For the UV-C lamp in a clean cabinet we need a mount on the chamber's flat rear wall. It holds two lamp holders and hides their leads.

Datum is the wall's face and the point midway between the holders. The holders stand at ±455 mm. Each has a foot 14 mm wide and 40 mm high, with 4.2 mm tapping screws 15 mm above and below its middle. The screws' points reach 7 mm beyond the foot's seat and must not touch the wall. A 7 mm sleeve, 3 mm long, brings the leads out at the middle of the foot.

Behind each holder the leads pass through the wall in a grommet, 12 mm below the holder's middle. Its rim is 18 mm across and stands 1.5 mm off the wall.

Lamp and holders weigh 0.14 kg, so 1.4 N, plus the hand that twists a new tube in. Keep it shallow, as it takes up chamber depth. It is irradiated daily and wiped with 70% ethanol. Yearly quantity: 300.

With only 1.4 N to carry, the space behind the holders decides the shape. The batten is a shallow tray, 980 x 48 mm, set with its open side to the wall. Its rims shield the leads from UV-C, which would embrittle their insulation, and from the wiping cloth.

The rims are 10 mm high. The screws reach 7 mm in, so their points stay 3 mm off the wall. Inside, the tray is 45 mm high; the grommet's rim, though off centre, still clears the lower flange by 1.5 mm.

With a grommet straight below the holder's middle, the lower screw is a hazard: its point ends in front of the grommet's 10 mm bore, 3 mm from the bore's middle, and can cut into the leads there. The wall's designer is therefore asked to move the two grommet holes, before the wall is cut, 12 mm towards the middle of the lamp, to ±443 mm and at the same height, which leaves 5 mm between screw and bore. The tray is open there too, so the batten suits the new holes as it is.

Each holder has two 3.3 mm pilot holes, 30 mm apart, for its tapping screws, and an 8 mm hole between them for the 7 mm sleeve.

The material is DC01 sheet, 1.5 mm thick, which the screws can cut a thread in and which UV does not weaken. It is laser cut, folded on four sides, welded to the wall and powder coated with it.

The part in build123d (millimetres):

```python
"""Lamp batten. The origin lies on the holders' seat, midway between them; Z runs towards the wall, whose face is at Z = 10."""

from math import radians, tan
from build123d import *

SHEET, BEND = 1.5, 1.5  # casing sheet, inside radius
CORNER = SHEET + BEND
PILOT = 3.3
SIDES = (-1, 1)
BATTEN = (980, 48, 10)
UV_L = 895
HOLDER_T = 14
HOLDER_SCREWS = (-15, 15)
HOLDER_X = (UV_L + HOLDER_T) / 2 + 0.5


def section(*points, radius=CORNER, t=SHEET):
    """Section of bent sheet; the metal lies to the left of the points."""
    with BuildSketch() as strip:
        with BuildLine():
            FilletPolyline(*points, radius=radius)
            offset(amount=t, side=Side.LEFT)
        make_face()
    return strip.sketch


def holes(places, d, plane=Plane.XY, depth=2 * CORNER):
    """Round holes through the sheet that lies at the plane."""
    with Locations(plane), Locations(*places):
        Cylinder(d / 2, depth, mode=Mode.SUBTRACT)


def pan(width, front, back, rim, lean=0, t=SHEET):
    """A floor with four flanges turned up; the front one may lean in."""
    corner = 2 * t
    nose = corner * tan(radians(45 + lean / 2))
    with BuildPart() as tray:
        with BuildSketch(Plane.YZ):
            add(section((front + rim * tan(radians(lean)), rim), (front, 0), (back, 0), (back, rim), radius=corner, t=t))
        extrude(amount=width / 2 - corner, both=True)
        with BuildSketch(Plane.XZ.offset(corner - back)):
            add(section((-width / 2, rim), (-width / 2, 0), (width / 2, 0), (width / 2, rim), radius=corner, t=t))
        extrude(amount=back - corner - front - nose)
    return tray.part


with BuildPart() as batten:
    add(pan(BATTEN[0], -BATTEN[1] / 2, BATTEN[1] / 2, BATTEN[2]))
    holes([(s * HOLDER_X, y) for s in SIDES for y in HOLDER_SCREWS], PILOT)
    holes([(s * HOLDER_X, 0) for s in SIDES], 8)  # the holders' leads

result = batten.part
```
